A small drone turns each rotor through a right-angle reduction of 4 to 1. This is the driven wheel, on the vertical rotor shaft. Four per craft, 800,000 a year.

Heights are from the motor's horizontal axis, which crosses the shaft.

- Pinion: 9 teeth, module 0.3, 20°, 1.68 mm tip radius, nylon. It lies above the wheel, between 4.6 and 6.7 mm from the shaft's axis.
- Shaft: 1.5 mm steel, knurled where the wheel sits. The wheel goes on from below against a flange whose underside is at +3.87.
- A bush flange lies under the wheel at -2.80; leave at least 0.1 mm.
- Surrounding pod: 16 mm across inside.
- Motor: 8.5 mm across. Its end face stands 7 mm from the shaft's axis and reaches down past the wheel, which must clear it.
- Torque up to 4.5 mN m, at about 10,000 rpm, with a little grease.
- Quiet running, and as light as the load allows.

Thirty-six teeth answer the pinion's nine. I choose acetal, which slides well on nylon, and mould the wheel with the teeth in the core, so they draw straight out along the shaft's axis.

The teeth run from 5.2 to 6.2 mm radius, inside the pinion's reach, and widen outward at their roots, because a crown tooth's pitch grows with radius. Their roots lie at -1.83, which leaves 0.15 mm under the pinion's tips. At 5.7 mm mean radius the torque gives 0.8 N. On a tooth 0.61 mm high and 0.73 mm thick at mid-face that is about 5 MPa, so a 1 mm face is enough.

The plate is 0.8 mm thick and 12.6 mm across, with five 1.7 mm holes. A slim hub, 3.3 mm at its foot, rises 6.5 mm to the shaft's flange: meeting it sets the mesh without any adjustment. The bore is 1.46 mm for a press fit on the knurl.

The model, in build123d:

```python
"""Crown gear. About the motor's axis height, teeth up. It is pressed on from below, up to the shaft's flange."""

import math
from build123d import *

DRAFT = 0.6
TIGHT = 0.04
MOTOR_Z = 5.6
GEAR_TEETH = 36
CROWN_TIP, CROWN_ROOT, CROWN_TOOTH = 1.22, 1.83, ((5.2, 0.28, 0.56), (6.2, 0.16, 0.9))  # below the motor axis; radius, tip and root width
SHAFT_D = 1.5
SHAFT_FLANGE = (2.6, 0.5)
BUSH_FLANGE = (3.8, 0.4)
UPPER_BUSH = 10.4
GEAR_T = 0.8
LIFT = 0.03  # the oil film between the shaft's flange and the upper bush, which takes the thrust
GEAR_FOOT, GEAR_HEAD = MOTOR_Z - CROWN_ROOT - GEAR_T, UPPER_BUSH - BUSH_FLANGE[1] - LIFT - SHAFT_FLANGE[1]
CUT = Mode.SUBTRACT


def tan(degrees):
    return math.tan(math.radians(degrees))


def corners(points):
    """Each corner of an outline of (u, v) or (u, v, radius), with the directions of the sides that meet there."""
    spots = [Vector(p[0], p[1]) for p in points]
    for k, p in enumerate(spots):
        yield p, (p - spots[k - 1]).normalized(), (spots[(k + 1) % len(spots)] - p).normalized(), points[k][2] if len(points[k]) > 2 else 0


def spot(axis, u, v, w):
    return {"x": Vector(w, u, v), "y": Vector(u, w, v), "z": Vector(u, v, w)}[axis]


def contour(points, w, axis="z", blend=False):
    """A closed outline across an axis at w. Corners are rounded by their radius, or with blend eased over that length."""
    ends = []
    for p, a, b, r in corners(points):
        turn = math.acos(max(-1, min(1, a.dot(b))))
        back = r if blend else r * math.tan(turn / 2)
        middle = p if blend or not r else p + (b - a).normalized() * (r / math.cos(turn / 2) - r)
        ends.append([spot(axis, q.X, q.Y, w) for q in (p - a * back, middle, p + b * back)])
    edges = []
    for (a, m, b), following in zip(ends, [*ends[1:], ends[0]]):
        if a != b:
            edges.append(Edge.make_bezier(a, m, b) if blend else Edge.make_three_point_arc(a, m, b))
        edges.append(Edge.make_line(b, following[0]))
    return Wire(edges)


def post(at, w0, w1, d, draft=0, axis="z"):
    """A round of diameter d at w0 that runs to w1, narrowing by the draft."""
    base = Plane(spot(axis, *at, w0), z_dir=spot(axis, 0, 0, w1 - w0))
    height = abs(w1 - w0)
    return Solid.make_cone(d / 2, d / 2 - height * tan(draft), height, base) if draft else Solid.make_cylinder(d / 2, height, base)


def spun(profile, at=(0, 0), axis="z"):
    """A profile of (radius, w) revolved about an axis through at."""
    frame = Plane(spot(axis, *at, 0), z_dir=spot(axis, 0, 0, 1))
    return Solid.revolve(Face(contour(profile, 0, "y")), 360, Axis.Z).moved(frame.location)


def pilot(at, mouth, bottom, d, axis="z", draft=DRAFT):
    """A cored hole with a lead-in at its mouth; only a deep one is drafted."""
    way, r = math.copysign(1, bottom - mouth), d / 2
    taper = abs(bottom - mouth) * tan(draft) * (abs(bottom - mouth) > 3.3)
    return spun([(0, mouth), (r + 0.2, mouth), (r, mouth + 0.3 * way), (r - taper, bottom), (0, bottom)], at, axis)


rim, foot, head = CROWN_TOOTH[1][0], GEAR_FOOT - MOTOR_Z, GEAR_HEAD - MOTOR_Z
tooth = Solid.make_loft([contour([(-tip / 2, -CROWN_TIP), (tip / 2, -CROWN_TIP), (root / 2, -CROWN_ROOT), (-root / 2, -CROWN_ROOT)], r, "x") for r, tip, root in CROWN_TOOTH], ruled=True)
with BuildPart() as gear:
    add([post((0, 0), foot, -CROWN_ROOT, 2 * rim + 0.2), post((0, 0), foot, head, 3.3, DRAFT)])
    with PolarLocations(0, GEAR_TEETH, start_angle=180 / GEAR_TEETH):
        add(tooth)
    with PolarLocations(3.5, 5):
        Cylinder(0.85, 10, mode=CUT)
    add(pilot((0, 0), head, foot, SHAFT_D - TIGHT, draft=0), mode=CUT)

result = gear.part
```
